This part ties a thin aluminium skirt to the base plate of a water bath, and the bath's feet stand on it. x from the middle, y from the skirt's front face, z from the base plate.

- It is welded inside the skirt: faces at x ±196 and y 4, corner radius 12. A wall stands at y 235.
- Eight feet of 14 mm diameter press on it with about 300 N together. M5 screws pass at (±181, 55) and (±181, 205), M4 screws at (±60, 18.5) and (±60, 210).
- The base's service opening, x ±150 and y 72 to 203, stays free.
- A nut 17 mm across flats and 4 mm thick is tightened on the skirt's right inner face at y 160, z 13, before the skirt goes on the base plate.
- An M4 press-in earth stud stands at (-90, 219).
- 200 a year; leaks may wet it.

The feet decide how wide the frame must be. Those at x 181 reach in to 174, so the side strips end at 173. The rear feet reach forward to y 203, and there the opening ends. That leaves strips 23 mm wide at the front and sides and 31 mm at the rear, and the service opening stays clear.

The load only presses the sheet on the base plate, so 3 mm is ample. 5052-H32 welds to the aluminium skirt. The part is flat and laser-cut, with every hole made in the same cut: 5.5 mm for M5, 4.5 mm for M4 and 4 mm for the stud.

The nut's corners come down to z 3.2, only 0.2 mm above the sheet, and no spanner would turn there. A notch 30 mm long and 8 mm deep frees it while the base plate is still off: an open spanner's head is about 36 mm wide and dips through the notch to 5 mm below the sheet.

The model, in FreeCAD:

```python
"""Band flange."""

import FreeCAD as App
import Part
from FreeCAD import Vector

HALF_W = 200
BATH_DEPTH = 235
CORNER_R = 16
BAND_T, FLANGE_T, FLANGE_W = 4, 3, 23
BAND_IN = HALF_W - BAND_T
HATCH_Y = (72, 203)
TANK_Y = (16, 210)
PANE_T = 5
TANK_POSTS = [(s * 181, y) for y in (55, 205) for s in (-1, 1)]
TANK_PROPS = [(s * 60, y) for y in (TANK_Y[0] + PANE_T / 2, TANK_Y[1]) for s in (-1, 1)]
DRAIN_AT = (90, 160)
BAND_EARTH_AT = (-90, 219)


def about(middle, size):
    return middle - size / 2, middle + size / 2


def upright_edges(shape):
    middle = shape.BoundBox.Center.z
    return [e for e in shape.Edges if abs(e.CenterOfMass.z - middle) < 0.01]


def block(xs, ys, zs, r=0):
    box = Part.makeBox(xs[1] - xs[0], ys[1] - ys[0], zs[1] - zs[0], Vector(xs[0], ys[0], zs[0]))
    return box.makeFillet(r, upright_edges(box)) if r else box


def holes(points, d, depth):
    return [Part.makeCylinder(d / 2, depth, Vector(x, y, 0)) for x, y in points]


x, y = BAND_IN - FLANGE_W, BAND_T + FLANGE_W

plate = block((-BAND_IN, BAND_IN), (BAND_T, BATH_DEPTH - 1), (0, FLANGE_T))
front_corners = [e for e in upright_edges(plate) if abs(e.CenterOfMass.y - BAND_T) < 0.01]
plate = plate.makeFillet(CORNER_R - BAND_T, front_corners)

cuts = [
    block((-x, x), (y, HATCH_Y[1]), (0, FLANGE_T), 10),
    block((BAND_IN - 8, HALF_W + 5), about(DRAIN_AT[1], 30), (0, FLANGE_T), 3),  # room for the drain coupling's nut
]
cuts += holes(TANK_POSTS, 5.5, FLANGE_T)
cuts += holes(TANK_PROPS, 4.5, FLANGE_T)
cuts += holes([BAND_EARTH_AT], 4, FLANGE_T)

result = plate.cut(cuts).removeSplitter()
Part.show(result)
```
